- Upper support for a gear axle in the glass-filled nylon cover of a servo.
- Two per servo, 60,000 a year.
- The cover offers a blind pocket bored to 7.0 mm, 4.6 mm deep, open downward.
- The axle is a hardened, ground pin of 2.98 mm, whose full diameter reaches 4.2 mm above the bush's lower face; beyond that its tip has a 0.3 mm chamfer. It must enter by hand, unseen, as the cover is lowered.
- In one of the two places the pin turns at about 160 rpm, and a steel gear's end may rub on the lower face.
- Side load up to 530 N for a few seconds at stall; grease, 40 °C.

A pin running straight in nylon would wear its hole oval and let the gear centres drift. The bush spreads the load: 7 mm outside against the plastic, 3.0 mm inside on the pin.

Phosphor bronze suits a slow, heavily loaded, greased pin. With 4.0 mm of real contact the pressure is 530 / (2.98 × 4.0) = 44 MPa. That is why the bush fills the whole pocket and stands 0.2 mm proud, at 4.8 mm long.

It is turned from bar, reamed, and knurled to 7.06 mm, so it presses 0.06 mm tight into the pocket and cannot turn. The end that goes in first has a 0.2 mm chamfer. The other end has a 0.2 mm countersink, which catches the pin when the cover comes down. The flat face round it serves as the gear's end stop.

CAD program (CadQuery, mm):

```python
"""Cover bush, drawn upside down: z = 0 is the end that goes into the pocket; the lower face, with the countersink, is on top."""

import cadquery as cq

LEAD_IN = 0.2
BORE_D = 3
BUSH_D = 7.06
COVER_BUSH_L = 4.8

result = (
    cq.Workplane("XY")
    .circle(BUSH_D / 2)
    .extrude(COVER_BUSH_L)
    .faces("<Z")
    .edges()
    .chamfer(LEAD_IN)
    .faces(">Z")
    .workplane(origin=(0, 0, COVER_BUSH_L))
    .cskHole(BORE_D, BORE_D + 2 * LEAD_IN, 90)
)
```
